This housing hangs under a delta robot's base and holds one shoulder reducer. Datum: arm axis; z toward the motor, y up.
- Arm hub ends at z 12.
- Reducer: pilot 110, flange 145 seated at z 40, body 120, sixteen M5 on 135, the first at 11.25°, O-ring 110×2.
- Gear plate, z 130: M6 at x,y (−45,135), (50,135), (±95.5,38), (±40.4,−86.6); dowel 6 at (−94,118).
- Base, y 145: M10 at x,z (−55,60), (−55,102), (86,60), (86,112), O-rings 12×2; dowels 6 at (−75,81), (30,60); cable way 28 at (62,88), O-ring 34×2.
- Stop block, z 16: M10 at x,y (−1,124.2), (−11,106.8); dowel 8 at (−19.9,123.5); 12 kN at radius 97.
- Zeroing pin 6 at (45.3,−73.1).
- Clamp screw reached from +x at y 16, z 112; plug M12×1.5.
- Drain cover below, z 88: four M4 on 51 at 45°, window 30, O-ring 34×2.
- Emergency stop 1,200 N m; IP67.
- 900 yearly; little tooling money.

At 900 a year with little money for tools, I sand cast it in A356 round a core and machine the seats. Outside and room taper by 1° and 1.5° so that pattern and core box release.

The room is 174 across at its mouth. That passes the 145 flange and leaves a cable way beside the reducer. The wall there runs from radius 87 to 104, so the lower plate threads at 95.5 sit in its middle.

The front is 26 thick, and 24 remain under the reducer's seat for M5 threads 13 deep. Tightened to 8 kN, they hold 16 × 8 × 0.15 × 67.5 = 1,296 N m by friction, over the 1,200 asked. The top is 37 thick, so the M10 hanger threads, 21 deep, are blind: their drill points end about 10 above the room. A boss inside does the same for the inner stop screw.

Rounds of 28 on the nose shed wash water. The drain face lies at the lowest point.

The part in CadQuery (millimetres):

```python
"""Drive housing."""

import math
import cadquery as cq

COARSE = {3: 0.5, 4: 0.7, 5: 0.8, 6: 1, 8: 1.25, 10: 1.5, 12: 1.75}  # ISO 261
DRILL_POINT = 140


def polar(radius, angle):
    return radius * math.cos(math.radians(angle)), radius * math.sin(math.radians(angle))


def ring_of(count, circle, first=0):
    return [polar(circle / 2, first + 360 * k / count) for k in range(count)]


def ring_room(ring, spread=0):
    """Diameter and depth of the counterbore in which an O-ring seals against a flat face; round a spigot it needs room to spread."""
    return ring[0] + 2 * ring[1] + spread, SQUEEZED * ring[1]


ARM_RAISED = 19
ARM_LOWEST = 90
OVERTRAVEL = 0.5
RISER_RING, HANGER_RING, REDUCER_RING = (34, 2), (12, 2), (110, 2)  # O-rings as bore and cord
SQUEEZED = 0.8
HOUSING_R, HOUSING_TOP, HOUSING_ROUND = 104, 145, 28
NOSE_Z = 16
SUMP_Z = 42
HOUSING_Z = 130
SUMP_R, SUMP_TOP, SUMP_CORNER = 87, 108, 20  # the dry room round the reducer, which catches what might leak from it
DUCT, DUCT_D, DUCT_Z = (62, 80), 28, 88  # cable way past the reducer
REDUCER_SEAT = 40
REDUCER_PILOT = 110
REDUCER_FLANGE_D = 145
REDUCER_SCREWS = ring_of(16, 135, 11.25)  # grade 12.9, tightened to 8 kN
CLAMP_Z = 112
CLAMP_Y = 16
BUFFER = (43, 38)
STOP_R, STOP_ANGLE, STOP_BLOCK = 97, 60, (40, 50, 48)  # the lower stop
STOP_SCREWS, STOP_DOWEL = [(-10, 0), (10, 0)], [(0, -16)]
STOP_LUG = STOP_ANGLE - ARM_LOWEST - OVERTRAVEL  # on the arm's hub; its face meets the buffer square
ZERO_HOLE = (85, -13)  # a 6 mm pin through lug and housing sets the arm as drawn, for mastering the encoder
DRAIN_FACE_D = 68
DRAIN_WINDOW_D = 30
DRAIN_SCREWS = ring_of(4, 51, 45)
DRAIN_SUNK, DRAIN_WALL = 5, 16
STOCK = 2.5
HANGER_SCREWS = [(-55, 60), (-55, 102), (86, 60), (86, 112)]  # x, z on the housing's top
HANGER_DOWELS = [(-75, 81), (30, 60)]
PLATE_SCREWS = [(-45, 135), (50, 135), (-95.5, 38), (95.5, 38), polar(95.5, 245), polar(95.5, 295)]
PLATE_DOWEL = [(-94, 118)]


def drilled(d, depth, pilot_d, pilot_depth):
    """The cutter for a blind hole that is finished to d over a deeper drilled hole."""
    tip = pilot_depth + pilot_d / 2 / math.tan(math.radians(DRILL_POINT / 2))
    return (
        cq.Workplane("XZ")
        .polyline([(0, 0), (d / 2, 0), (d / 2, -depth), (pilot_d / 2, -depth), (pilot_d / 2, -pilot_depth), (0, -tip)])
        .close()
        .revolve(360, (0, 0, 0), (0, 1, 0))
        .val()
    )


def tap(part, face, spots, d, depth):
    """Cuts blind threads into a face."""
    pitch = COARSE[d]
    cutter = drilled(d, depth, round(d - pitch + 0.01, 1), depth + 3 * pitch)
    return part.copyWorkplane(face).pushPoints(spots).cutEach(lambda loc: cutter.moved(loc), True)


def ream(part, face, spots, d, depth):
    """Cuts blind dowel holes into a face."""
    cutter = drilled(d, depth, round(d - 0.2, 1), depth + 1)
    return part.copyWorkplane(face).pushPoints(spots).cutEach(lambda loc: cutter.moved(loc), True)


def bore(part, face, spots, d, depth):
    """Cuts flat-bottomed holes into a face."""
    return part.copyWorkplane(face).pushPoints(spots).hole(d, depth)


# the middle of the stop block's foot, on the housing's nose
stop = (
    cq.Workplane("XY")
    .transformed(rotate=(0, 0, STOP_ANGLE))
    .transformed(offset=(STOP_R, BUFFER[1] + STOP_BLOCK[1] / 2, NOSE_Z), rotate=(180, 0, 0))
)

# The housing's outer body: round below the axis, square above it
low, high = NOSE_Z - STOCK, HOUSING_Z + STOCK
body = (
    cq.Workplane("XY", origin=(0, 0, high))
    .moveTo(HOUSING_R, 0)
    .lineTo(HOUSING_R, HOUSING_TOP + 60)
    .lineTo(-HOUSING_R, HOUSING_TOP + 60)
    .lineTo(-HOUSING_R, 0)
    .threePointArc((0, -HOUSING_R), (HOUSING_R, 0))
    .close()
    .extrude(low - high, taper=1)
    .faces("<Z")
    .edges("not >Y")
    .fillet(HOUSING_ROUND)
)

# The room round the reducer
room = (
    cq.Workplane("XY", origin=(0, 0, high))
    .moveTo(SUMP_R, 0)
    .lineTo(SUMP_R, SUMP_TOP - SUMP_CORNER)
    .tangentArcPoint((-SUMP_CORNER, SUMP_CORNER))
    .lineTo(SUMP_CORNER - SUMP_R, SUMP_TOP)
    .tangentArcPoint((-SUMP_CORNER, -SUMP_CORNER))
    .lineTo(-SUMP_R, 0)
    .threePointArc((0, -SUMP_R), (SUMP_R, 0))
    .close()
    .extrude(SUMP_Z - high, taper=1.5)
    .faces("<Z")
    .edges()
    .fillet(5)
)
# a boss keeps the stop block's inner thread blind
boss_foot = stop.plane.toWorldCoords((*STOP_SCREWS[0], NOSE_Z - SUMP_Z))
room = room.cut(cq.Workplane(obj=cq.Solid.makeCone(14, 12, 7, pnt=boss_foot, dir=cq.Vector(0, 0, 1))))

# Both ends and the top are faced
faced = cq.Workplane("XY", origin=(0, 0, NOSE_Z)).box(
    2 * HOUSING_TOP, 2 * HOUSING_TOP, HOUSING_Z - NOSE_Z, centered=(True, True, False)
)
housing = body.intersect(faced).cut(room)

# Reducer
seat = cq.Workplane("XY", origin=(0, 0, REDUCER_SEAT))
housing = bore(housing, cq.Workplane("XY", origin=(0, 0, SUMP_Z)), [(0, 0)], REDUCER_FLANGE_D + 3, SUMP_Z - REDUCER_SEAT)
housing = bore(housing, seat, [(0, 0)], REDUCER_PILOT, REDUCER_SEAT - NOSE_Z + 0.5)
housing = bore(housing, seat, [(0, 0)], *ring_room(REDUCER_RING, spread=1.2))
housing = tap(housing, seat, REDUCER_SCREWS, 5, 13)

# Plate
rim = cq.Workplane("XY", origin=(0, 0, HOUSING_Z))
housing = tap(housing, rim, PLATE_SCREWS, 6, 14)
housing = ream(housing, rim, PLATE_DOWEL, 6, 10)

# Lower stop and zero pin
housing = tap(housing, stop, STOP_SCREWS, 10, 20)
housing = ream(housing, stop, STOP_DOWEL, 8, 14)
zero = (
    cq.Workplane("XY")
    .transformed(rotate=(0, 0, STOP_LUG - ARM_RAISED))
    .transformed(offset=(*ZERO_HOLE, NOSE_Z), rotate=(180, 0, 0))
)
housing = bore(housing, zero, [(0, 0)], 10, 6)
housing = ream(housing, zero.transformed(offset=(0, 0, -6)), [(0, 0)], 6.02, 9)

# Cable riser and hangers, on the housing's top
top = cq.Workplane("ZX", origin=(0, HOUSING_TOP, 0))
riser = [(DUCT_Z, DUCT[0])]
hangers = [(z, x) for x, z in HANGER_SCREWS]
housing = bore(housing, top, riser, *ring_room(RISER_RING))
housing = bore(housing, top, riser, DUCT_D, HOUSING_TOP - SUMP_TOP + 7)
housing = bore(housing, top, hangers, *ring_room(HANGER_RING))
housing = tap(housing, top, hangers, 10, 21)  # their drill points end 10 above the room
housing = ream(housing, top, [(z, x) for x, z in HANGER_DOWELS], 6, 10)

# Key port, for the screw of the clamping hub
housing = bore(housing, cq.Workplane("YZ", origin=(HOUSING_R, 0, 0)), [(CLAMP_Y, CLAMP_Z)], 22, 3)
housing = bore(housing, cq.Workplane("YZ", origin=(HOUSING_R - 3, 0, 0)), [(CLAMP_Y, CLAMP_Z)], 12, 17)

# The spot face, window, seal and threads of the drain cover
drain_seat = cq.Workplane("XZ", origin=(0, DRAIN_SUNK - HOUSING_R, DUCT_Z))
housing = bore(housing, cq.Workplane("XZ", origin=(0, -HOUSING_R, DUCT_Z)), [(0, 0)], DRAIN_FACE_D, DRAIN_SUNK)
housing = bore(housing, drain_seat, [(0, 0)], *ring_room(RISER_RING))
housing = bore(housing, drain_seat, [(0, 0)], DRAIN_WINDOW_D, DRAIN_WALL)
housing = tap(housing, drain_seat, DRAIN_SCREWS, 4, 7)

result = housing
```
